Riders stand just ahead of a trike's rear wheel, and this cover keeps feet and clothing off the wheel and spray off the rider. Measured from the axle's middle, the tyre is 264 across and 75 wide, the brake reaches 76 to the right and 74 up, and the deck's top lies 8 above, notched 84 to each side from 146 ahead to its rear edge, which is level with the axle, with M5 nuts 142 and 60 ahead at 106 to each side. A lamp pod sits on the crown, with 4.2 mm screws 38 behind and 199 up, and 79 behind and 175 up, and a 4 mm cable between them. The cover may reach 220 ahead, 200 behind, 240 up and 125 to each side; it meets rain, stones and boots, and 200 are needed a year.

A large, light shell at 200 a year suits vacuum forming: one tool, one sheet of ABS, here with a wall of 3 mm that is tough enough for boots. The sheet must start thicker: the dome has about 1530 cm² of skin over a mouth of 520, so 3 mm drawn from the mouth alone would thin to about 1 mm. A 5 mm sheet in a frame of 500 × 350 mm, blown up first and then drawn over a male tool, stretches from 1750 to about 2760 cm² and keeps about 3.2 mm on average; the thinnest places are still to be measured on the first cover. The process wants one open side, falling walls and round corners. I therefore shape a dome that narrows upward and toward both ends, with radii of 14 mm and more. Only the foot is tighter. The sheet can't follow a sharp corner between dome and flange, and a kick would start a crack there, so the foot has a radius of 5 mm on the outside and, with the wall, 8 mm on the inside, where the tool shapes it. That still clears the nearest screws' heads by about 1.5 mm.

It is about 200 mm wide at the foot, over the brake, and 208 mm high above the axle, where the lamp pod needs its crown. Behind the tyre there are still about 25 mm of air.

A flat flange round the foot covers the deck's notch and takes four M5 screws in 5.5 mm holes. Behind the deck the flange rises by 10° toward the tail.

On the crown, two 4.5 mm holes and one of 8 mm serve the pod's screws and cable. They are drilled square to the surface after trimming.

The model, in build123d:

```python
"""Rear cover, from the dome's centre, which lies 12 ahead of the rear axle and 8 below it: x runs rearward, y to the right, z up.

DOME_CENTRE, DOME_FLANGE, DOME_KICK, DOME_SCREWS and DECK_TOP are places on the trike: x from the front axle, 950 ahead of the rear one, and z from the ground, 132 below it.
"""

import math
from collections import namedtuple
from functools import cache
from build123d import *

Drill = namedtuple("Drill", "at along d depth kind pitch lead", defaults=[None, None, 0])
PITCH = {3: 0.5, 4: 0.7, 5: 0.8, 6: 1.0, 8: 1.25, 10: 1.5, 12: 1.75, 16: 2.0}
CLEAR = {3: 3.4, 4: 4.5, 5: 5.5, 6: 6.6, 8: 9.0, 10: 11.0}
SIDES = (-1, 1)
NY = (0, -1, 0)
PZ = (0, 0, 1)
NZ = (0, 0, -1)


def sin(degrees):
    return math.sin(math.radians(degrees))


def cos(degrees):
    return math.cos(math.radians(degrees))


def tan(degrees):
    return math.tan(math.radians(degrees))


WALL = 3
DOME_CENTRE, DOME_R, DOME_HIGH = (938, 124), 172, 216
DOME_PROFILE = [(0, 102), (62, 93, 14), (76, 79, 14), (122, 68, 14), (136, 55, 14), (DOME_R, 36, 26), (DOME_R, 0)]  # radius, half width
DOME_FLANGE = [(752, 50, 30), (792, 118, 30), (955, 118, 60), (1110, 58, 40), (1138, 20, 24)]
DOME_KICK = (960, 10)  # where the flange starts to rise toward the tail, and by how many degrees
FOOT_R = 5  # outside, between dome and flange
DOME_SCREWS = [(x, side * 106) for x in (808, 890) for side in SIDES]
TAIL_SCREW_ANGLES, TAIL_CABLE_ANGLE = (58, 73), 66
DECK_TOP = 140


def outline(points, inset=0):
    """A face through (x, y) or (x, y, corner radius), drawn inset inside those lines."""
    corners = [(Vector(p[0], p[1]), p[2] if len(p) > 2 else 0) for p in points]
    if sum(a.cross(b).Z for (a, _), (b, _) in zip(corners, corners[1:] + corners[:1])) < 0:
        corners.reverse()
    turns = []
    for (before, _), (corner, radius), (after, _) in zip(corners[-1:] + corners, corners, corners[1:] + corners[:1]):
        come, go = (corner - before).normalized(), (after - corner).normalized()
        angle = math.atan2(come.cross(go).Z, come.dot(go))
        inward = Vector(PZ).cross(come + go).normalized()
        corner = corner + inward * (inset / math.cos(angle / 2))
        radius = radius and radius - math.copysign(inset, angle)
        reach = radius * abs(math.tan(angle / 2))
        turns.append((corner - come * reach, corner + inward * math.copysign(radius * (1 / math.cos(angle / 2) - 1), angle), corner + go * reach))
    edges = []
    for (start, middle, end), (following, _, _) in zip(turns, turns[1:] + turns[:1]):
        if (end - start).length > 1e-6:
            edges.append(Edge.make_three_point_arc(start, middle, end))
        if (following - end).length > 1e-6:
            edges.append(Edge.make_line(end, following))
    return Face(Wire(edges))


def place(point, z_dir=PZ, x_dir=None):
    return Plane(point, x_dir=x_dir, z_dir=z_dir).location


def rod(start, way, d, length, mode=Mode.ADD):
    with Locations(place(start, way)):
        Cylinder(d / 2, length, align=(Align.CENTER, Align.CENTER, Align.MIN), mode=mode)


def drill(holes):
    """Cuts the holes; a tapped one runs on at its core size for three pitches."""
    for hole in holes:
        rod(Vector(hole.at) - Vector(hole.along), hole.along, hole.d, hole.depth + 1, Mode.SUBTRACT)
        if hole.lead:
            with Locations(place(hole.at, hole.along)):
                Cone(hole.d / 2 + hole.lead, hole.d / 2, hole.lead, align=(Align.CENTER, Align.CENTER, Align.MIN), mode=Mode.SUBTRACT)
        if hole.kind == "tap":
            pitch = hole.pitch or PITCH[hole.d]
            rod(hole.at, hole.along, hole.d - pitch, hole.depth + 3 * pitch, Mode.SUBTRACT)


@cache
def dome_body(wall=0):
    """The rear wheel's dome, or the room in it, about its own centre."""
    half = [*DOME_PROFILE[1:-1], *((r, -y, *corner) for r, y, *corner in reversed(DOME_PROFILE[1:-1]))]
    pole = DOME_PROFILE[0][1] + 20 * (DOME_PROFILE[0][1] - DOME_PROFILE[1][1]) / DOME_PROFILE[1][0]
    with BuildSketch(mode=Mode.PRIVATE) as profile:
        add(outline([(-20, pole), *half, (-20, -pole)], wall))
        split(bisect_by=Plane.YZ)
    with BuildPart() as solid:
        revolve(profile.sketch, Axis((0, 0, 0), NY), 180)
    return solid.part.transform_geometry(Matrix([[1, 0, 0, 0], [0, 1, 0, 0], [0, 0, (DOME_HIGH - wall) / (DOME_R - wall), 0]]))


def on_dome(angle, wall=0):
    """A point of the dome's crown, from its centre, and the way out there."""
    way = Vector(cos(angle) / DOME_R, 0, sin(angle) / DOME_HIGH).normalized()
    return Vector(DOME_R * cos(angle), 0, DOME_HIGH * sin(angle)) - way * wall, way


DOME_BASE = DECK_TOP - DOME_CENTRE[1]
DOME_HOLES = [*(Drill((x - DOME_CENTRE[0], y, DOME_BASE + WALL), NZ, CLEAR[5], WALL + 1) for x, y in DOME_SCREWS),
              *(Drill(tuple(on_dome(a)[0]), tuple(-on_dome(a)[1]), d, WALL + 2) for a, d in (*((a, CLEAR[4]) for a in TAIL_SCREW_ANGLES), (TAIL_CABLE_ANGLE, 8)))]


def dome_flange():
    half = [(x - DOME_CENTRE[0], y, r) for x, y, r in DOME_FLANGE]
    return outline([*half, *((x, -y, r) for x, y, r in reversed(half))])


def dome_bed(wall=0):
    """What lies under the flange, or under its top face."""
    kick, rise, top = DOME_KICK[0] - DOME_CENTRE[0], tan(DOME_KICK[1]), DOME_BASE + WALL
    with BuildPart() as bed:
        extrude(Plane.XZ * outline([(-230, -20), (230, -20), (230, top + (230 - kick) * rise), (kick, top, 60), (-230, top)], wall), 150, both=True)
    return bed.part


def dome_on_bed(wall=0):
    """Dome and bed in one, or the room under the sheet, with the foot rounded between them; both radii share their centre, so the wall stays even."""
    with BuildPart() as solid:
        add(dome_bed(wall))
        add(dome_body(wall))
        foot = [edge for edge in solid.edges() if abs(edge.center().X) < 200 and abs(edge.center().Y) < 110 and 0 < edge.center().Z < 60]
        fillet(foot, FOOT_R + wall)
    return solid.part


with BuildPart() as cover:
    extrude(dome_flange(), DOME_HIGH + 10, dir=PZ)
    add(dome_on_bed(), mode=Mode.INTERSECT)
    add(dome_on_bed(WALL), mode=Mode.SUBTRACT)
    drill(DOME_HOLES)

result = cover.part
```
